Lid for the dust bin of a robot vacuum, opened by hand to tip out dirt and change the filter. x runs from the mouth's middle, y rearward from its front edge, z up from the roof.

- Mouth: 90 x 78 mm. A 1.5 mm foam frame, 4 mm wide, goes round it.
- Hinge: 1.5 mm pins at y = -8.2, z = 1.9, entering from lugs 84.4 mm apart. The bin's front wall lies at y = -7.
- Catch: a lip at x = -3, with its edge at y = 77.5 and its underside at z = -8.
- Filter: top at z = 1, near side at x = 33.1. The lid keeps it in place.
- Ribs of the robot's shell pass over the lid at z = 3.05.
- Suction inside reaches 12 kPa.
- It must stop by itself past 90 degrees and open with about 15 N.
- Yearly need: 60,000.

Between the filter's top and the shell's ribs there is room for a 2 mm plate, so I mould one in ABS, 98 x 86 mm. Resting on the filter, it squeezes the foam from 1.5 to 1 mm. At 12 kPa the plate sees about 0.35·0.012·78²/2² = 6 MPa.

Two ears, 5 mm wide, turn on the pins in 1.66 mm bores. Each has a heel 3 mm ahead of the pin, which meets the bin's front wall at 103 degrees and holds the lid open.

The clip is part of the lid: a leg 10 mm wide, with its barb about 9.4 mm below the plate. It bends by some 0.6 mm. ABS stands a strain of about 1.8 % once, but only some 1.1 % repeatedly. A leg 1.45 mm thick all the way down would strain by 1.5·1.45·0.6/9.4² = 1.5 % and could crack in use. So the leg tapers on its front face from 1.45 mm at the plate to 0.73 at the barb, which lowers the strain to 0.92·1.45·0.6/9.4² = 0.9 %. A sharp root would raise it again, so the root has a round of 0.6 mm in front and behind; the rear one stays 0.15 mm clear of the foam. The barb's upper face slopes, so a pull on the 16 mm rear tab releases it; the 15 N is to be tested. A rib 3 mm deep runs along the filter's near side and keeps it from shifting.

The model, in CadQuery:

```python
"""Bin lid. Hinged at the front; a heel on each ear stops it open. The clip lets go when the rear tab is pulled with some 15 N.
Drawn in the robot's coordinates: the mouth's middle is at x = 12, its front edge at y = 70 and the bin's roof at z = 61."""

import math
import cadquery as cq

WALL = 2
DRAFT = 0.6
BIN_MOUTH = (-33, 57, 70, 148)
BIN_LID_Z = 62
BIN_HINGE = (61.8, 62.9)
BIN_EARS = [(-30, -1), (54, 1)]
BIN_PIN = (1.5, 9)
LID_CLIP_X = 9
LID_CLIP_Y = BIN_MOUTH[3] - 0.6
LID_CLIP_Z = 53
FILTER_X = (45.1, 55.1)


def block(x0, x1, y0, y1, start, end):
    middle = ((x0 + x1) / 2, (y0 + y1) / 2, start)
    return cq.Workplane("XY", origin=middle).rect(x1 - x0, y1 - y0).extrude(end - start)


x0, x1, y0, y1 = BIN_MOUTH
low, (y, z) = BIN_LID_Z, BIN_HINGE
top = low + 0.5 - LID_CLIP_Z
root = low - LID_CLIP_Z

lid = block(x0 - 4, x1 + 4, y0 - 4, y1 + 4, low, low + WALL).edges("|Z").fillet(5)
lid = lid.union(block(22, 38, y1, y1 + 9, low, low + WALL).edges("|Z").fillet(3))
lid = lid.union(block(x0 + 0.2, x0 + 1.6, y0 + 4, y1 - 4, low, low - 3))
lid = lid.union(block(FILTER_X[0] - 1.45, FILTER_X[0] - 0.05, y0 + 2, y1 - 1, low, low - 3))

for x, s in BIN_EARS:
    ear = (
        cq.Workplane("YZ", origin=(x, 0, 0))
        .polyline([(y - 3, z - 0.5), (y, z - 0.5), (y, low), (y0 - 2, low), (y0 - 2, low + WALL), (y - 3, low + WALL)])
        .close()
        .extrude(-s * 5)
        .moveTo(y, z)
        .circle(1.7)
        .extrude(-s * 5)
        .moveTo(y, z)
        .circle(BIN_PIN[0] / 2 + 0.08)
        .cutBlind(-s * 5)
    )
    lid = lid.union(ear)

# the clip's leg tapers to half its thickness at the barb, and its root is rounded in front and behind, so that it bends without cracking
clip = (
    cq.Workplane("YZ", origin=(LID_CLIP_X, LID_CLIP_Y, LID_CLIP_Z))
    .polyline([(-2.4, top), (0.6, top), (0.6, root), (-0.15, root), (-0.15, 0.15), (0.6, -0.6), (0.6, -1), (-0.4, -2.6),
               (-0.85, -2.6), (-0.88, -0.4), (-1.6, root), (-2.4, root)])
    .close()
    .extrude(10, both=True)
    .edges("|X")
    .edges(cq.selectors.BoxSelector((x0, LID_CLIP_Y - 1.7, low - 0.1), (x1, LID_CLIP_Y - 0.1, low + 0.1)))
    .fillet(0.6)
)
# the clip's sides narrow downwards by the draft
narrow = 5 - (low + 0.5 - (LID_CLIP_Z - 3)) * math.tan(math.radians(DRAFT))
sides = (
    cq.Workplane("XZ", origin=(LID_CLIP_X, y1, 0))
    .polyline([(-5, low + 0.5), (5, low + 0.5), (narrow, LID_CLIP_Z - 3), (-narrow, LID_CLIP_Z - 3)])
    .close()
    .extrude(5, both=True)
)
lid = lid.union(clip.intersect(sides))

result = lid
```
